- Carries the spindle drive along a jig borer's rail to a head that slides under way, and on to a reversing unit.
- Datum: apex of the driving bevel gear; distances run along the shaft.
- Driving gear: 24.98 mm bore up to 104 mm, pressed on the shaft, with a captive 8 mm key.
- Sliding gear: 25.05 mm bore, bearing over 74 mm, with a captive 8 mm key. The key works anywhere from 370 to 918 mm.
- Both gears are in place before the shaft, which enters from the far end.
- Ball bearing 20 × 47 × 14 at 1,338 to 1,352 mm.
- Oil seal 25 × 35 × 7 at 1,330 to 1,337 mm. It sits in one housing with the bearing, which goes on over the far end.
- Two gears run loose on 20 mm, between 1,352 and 1,438 mm; the outer one must be retained. Between them, at 1,395 mm, slides a dog on a 6 mm key, 25 mm long.
- Torque up to 100 N m, speed up to 2,660 rpm, running dry in the open as far as the seal, and in the reversing unit's oil beyond it.
- 40 a year.

Length and speed are the difficulty here, more than torque. I turn the ends on 25 mm ground C45 bar, h6, so the long middle keeps its ground surface, and mill the keyways. Drawn bar can be 0.05 mm thin, which would leave the driving gear loose, and its surface is too rough for the seal. The gear grips by up to 0.02 mm; warmed 80 °C above the shaft, it would open by only 0.023 mm, and the shaft would stick on its way through the 74 mm seat. So I warm the gear to 80 °C, as much as its sealed bearings should take, and chill the shaft's end to −70 °C in dry ice. Those 150 °C make 0.04 mm, which leaves 0.02 mm to slide in.

The 8 mm keyway is open at the driving end, so the shaft can be pushed through both gears with their keys in place. It runs on to 1,232 mm. A second one opposite balances it, and the finished shaft is balanced again. Counting only the 17 mm core between the keyways, 100 N m gives 104 N/mm² in shear.

With the head nearest the driving gear, about 920 mm hang free. (π/0.92)² × √(EI/m), across the weaker plane, puts the first whirl near 3,050 rpm. That is only some 15% above top speed, so it must be tested. The keyways also leave the shaft 1.5 times as stiff one way as the other, so its own weight can shake it near 1,670 rpm, well within its range. It must be tested there too.

The far end steps down to 20 mm for the bearing, and to 19.95 mm where the gears run. A groove at 1,438 mm takes the retaining ring. As the housing goes on, the seal's lip has to climb the 25 mm shoulder at 1,338 mm. Relaxed, it stands about 0.45 mm a side inside the shaft's surface, so a sharp edge would cut it. I round the edge by 0.6 mm, which is more than the lip has to climb, and polish it. The round ends 0.4 mm short of the seal's place, and leaves the bearing a flat shoulder up to 23.8 mm across.

The model, in OpenSCAD:

```openscad
// Cross shaft. From the apex of the gear that drives it; its long keyway is open at that end, and a second one balances it.

$fn = 96;

PLAY = 0.05;
TIGHT = 0.02;
UPRIGHT_Y = 710;
SHAFT_D = 25;
TRAVERSE_Y = -685;
REVERSING_HUB = 43;
LIP_ROUND = 0.6;  // polished, as the seal's lip climbs it in assembly

CROSS_SHAFT_L = UPRIGHT_Y - TRAVERSE_Y;

start = 30;
lead = 0.8;
inner = CROSS_SHAFT_L - REVERSING_HUB;
outer = CROSS_SHAFT_L + REVERSING_HUB;

// DIN 6885: width, depth in the shaft.
function key_size(diameter) =
    diameter <= 12 ? [4, 2.5] : diameter <= 22 ? [6, 3.5] : [8, 4];

// The edge at the end of a step: a corner, or an arc where the step has a radius.
function step_edge(step) =
    let (r = len(step) > 2 ? step[2] : 0)
    [for (angle = r > 0 ? [0 : 15 : 90] : [0])
        [step[0] / 2 - r * (1 - cos(angle)), step[1] - r * (1 - sin(angle))]];

// A shaft along z through steps [diameter, end] or [diameter, end, radius], chamfered at both ends.
module stepped(start, steps, lead = 0.8) {
    last = len(steps) - 1;
    r0 = steps[0][0] / 2;
    r1 = steps[last][0] / 2;
    end = steps[last][1];

    rotate_extrude()
        polygon([
            [0, start],
            [r0 - lead, start],
            [r0, start + lead],
            for (k = [0 : last - 1]) each [
                each step_edge(steps[k]),
                [steps[k + 1][0] / 2, steps[k][1]]
            ],
            [r1, end - lead],
            [r1 - lead, end],
            [0, end]
        ]);
}

// In a shaft along z, on its +x side.
module keyseat(diameter, middle, length, play = -TIGHT) {
    size = key_size(diameter);
    r = (size[0] + play) / 2;
    depth = size[1];

    translate([diameter / 2 - depth, 0, middle])
        rotate([90, 0, 90])
            linear_extrude(depth + 1)
                hull()
                    for (side = [-1, 1])
                        translate([0, side * (length / 2 - r)])
                            circle(r);
}

difference() {
    stepped(start, [
        [SHAFT_D, inner - 14, LIP_ROUND],
        [20, inner],
        [20 - PLAY, outer],
        [19, outer + 1.3],
        [20 - PLAY, outer + 4]
    ], lead);

    for (turn = [0, 180])
        rotate([0, 0, turn])
            keyseat(SHAFT_D, (inner - 120) / 2, inner - 120, PLAY);

    keyseat(20, CROSS_SHAFT_L, 25);
}
```
